Each 750 W servo motor needs a plate for its rating and serial number, readable from above for the life of the motor. It goes on the painted aluminium flat on top of the frame. The usable flat is 44 mm wide, centred on the shaft's axis. Along the axis it is free from 23 to 91 mm behind the mounting face, where a plastic hood begins. The surface gets warm in use and may meet splashed water and oily hands. There is no mechanical load. We build 20,000 motors a year.

A flat, unloaded plate needs only film and adhesive; a riveted one would pierce the sealed frame. I use polyester film, 0.1 mm thick, which stands water, oil and a warm surface better than paper.

The size is 30 mm across and 34 mm along the axis. Centred on the flat, it keeps 7 mm from each long edge, so a label put on slightly askew still lies wholly on flat metal. The corners have a 1 mm radius, because a sharp corner is where a label starts to lift. A steel-rule die cuts the outline in one stroke.

The part in OpenSCAD (millimetres):

```openscad
// Large label.
//
// Built lying flat: the origin is the middle of its glued face, x runs across the motor and +y to the rear.
// On the motor that middle lies over the shaft's axis, 56 mm (label_at) behind the mounting face.

$fn = 96;

label_size = [30, 34];
corner = 1;
LABEL = 0.1;

linear_extrude(LABEL)
    offset(r = corner)
        square([label_size[0] - 2 * corner, label_size[1] - 2 * corner], center = true);
```
